Please design the link between the yaw and roll motors of a small camera gimbal. Origin where the two axes cross, y rear, z up.

The yaw motor's turning face looks down at z = 37.5. It has a 6 mm pilot and four M2 threads, 3.2 deep, on a 12 mm circle. The roll motor, 27.5 across, lies in front of your part with its base facing rearward at y = 38.5: 9.5 mm pilot, four M2 threads, 3.2 deep, on a 22 mm circle. A 3 mm steel stop pin must stand upright at y = 20.5 and reach z = 54.5; it takes 3.9 N near its tip.

Within 12 mm of the yaw axis the camera swings up to z = 33, and farther out at the sides it comes higher, so stay above that, screw heads included. About 0.2 kg hangs from the link, and any wobble shows in the picture. 100 a year.

Two motor faces at right angles call for an L, and they must be square to each other or the axes won't be. I mill it from 6061 angle: the stock brings the L, and the cutter makes both seats true. A casting would need a pattern that 100 a year won't repay.

Both legs are 3 mm thick. On top, M2 x 6 screws then reach 3 mm into threads 3.2 mm deep, and their 1.1 mm heads end at z = 33.4, above the camera. Behind, the heads are sunk 1.1 mm, so that M2 x 5 screws reach 3.1 mm.

The legs are 22 mm wide. The rear one ends in a 28 mm disc, which covers the motor and its screw heads. Strength is no issue: 2 N at 38 mm gives about 2 MPa. The corner is rounded 5 mm inside and 7 mm outside.

The stop pin is pressed into a 2.98 mm hole.

CAD program (OpenSCAD, mm):

```openscad
// Yaw arm.

$fn = 96;
eps = 0.01;

CLEAR_M2 = 2.6;  // clearance hole
TILT_MOTOR_LENGTH = 16;
TILT_MOTOR_BOLTS = 22;
TILT_MOTOR_BOSS = 9.5;
CAP_PILOT = 6;
CAP_BOLTS = 12;
LEAD_IN = 0.3;
ROLL_DROP = 37.5;
LEG = 3;
DISC_D = 28;
COUNTERBORE = [4.3, 1.1];  // for M2 screws with low heads
ROLL_FACE = 22.5;
ROLL_BASE = ROLL_FACE + TILT_MOTOR_LENGTH;
YAW_ARM_W = 22;
INNER_R = 5;
YAW_CORNER_R = 7;
PIN_HOLE = 2.98;
YAW_PIN_R = 20.5;
LONG = 60;  // longer than any leg

function arc(centre, r, from, to, steps = 24) = [
    for (i = [0:steps])
        let (a = from + (to - from) * i / steps)
            centre + r * [cos(a), sin(a)]
];

// Four holes, on the diagonals.
module bolt_circle(d) {
    for (a = [45:90:315])
        rotate(a) translate([d / 2, 0, 0]) children();
}

// What is cut from a leg for a motor: z = 0 on the motor's face, the leg and the screws' heads above it.
module motor_seat(pilot, bolts, sunk = false) {
    r = pilot / 2;
    c = LEAD_IN;
    rotate_extrude()
        polygon([[0, -eps], [r + c + eps, -eps], [r, c], [r, LEG + eps], [0, LEG + eps]]);
    bolt_circle(bolts) {
        translate([0, 0, -eps]) cylinder(d = CLEAR_M2, h = LEG + 2 * eps);
        if (sunk)
            translate([0, 0, LEG - COUNTERBORE[1]])
                cylinder(d = COUNTERBORE[0], h = COUNTERBORE[1] + eps);
    }
}

// A leg along +x that ends in the motor's disc about the origin.
module keyhole(width, length) {
    offset(r = -INNER_R) offset(delta = INNER_R) {
        circle(d = DISC_D);
        translate([0, -width / 2]) square([length, width]);
    }
}

// A half-round end about the origin, open towards +y.
module round_end(width) {
    circle(d = width);
    translate([-LONG / 2, 0]) square(LONG);
}

// In y and z.
module yaw_arm_profile() {
    back = ROLL_BASE + LEG;
    under = ROLL_DROP - LEG;
    front = -YAW_ARM_W / 2 - 1;
    bottom = -DISC_D / 2 - 1;
    polygon(concat(
        [[front, under]],
        arc([ROLL_BASE - INNER_R, under - INNER_R], INNER_R, 90, 0),
        [[ROLL_BASE, bottom], [back, bottom]],
        arc([back - YAW_CORNER_R, ROLL_DROP - YAW_CORNER_R], YAW_CORNER_R, 0, 90),
        [[front, ROLL_DROP]]
    ));
}

difference() {
    intersection() {
        rotate([90, 0, 90])
            linear_extrude(height = 2 * DISC_D, center = true) yaw_arm_profile();
        translate([0, ROLL_BASE, 0]) rotate([-90, -90, 0])
            linear_extrude(height = 2 * LONG, center = true) keyhole(YAW_ARM_W, LONG);
        linear_extrude(height = 4 * LONG, center = true) round_end(YAW_ARM_W);
    }
    // for the stop pin
    translate([0, YAW_PIN_R, ROLL_DROP - LEG - eps])
        cylinder(d = PIN_HOLE, h = LEG + 2 * eps);
    translate([0, 0, ROLL_DROP]) rotate([180, 0, 0])
        motor_seat(CAP_PILOT, CAP_BOLTS);
    translate([0, ROLL_BASE, 0]) rotate([-90, 0, 0])
        motor_seat(TILT_MOTOR_BOSS, TILT_MOTOR_BOLTS, sunk = true);
}
```
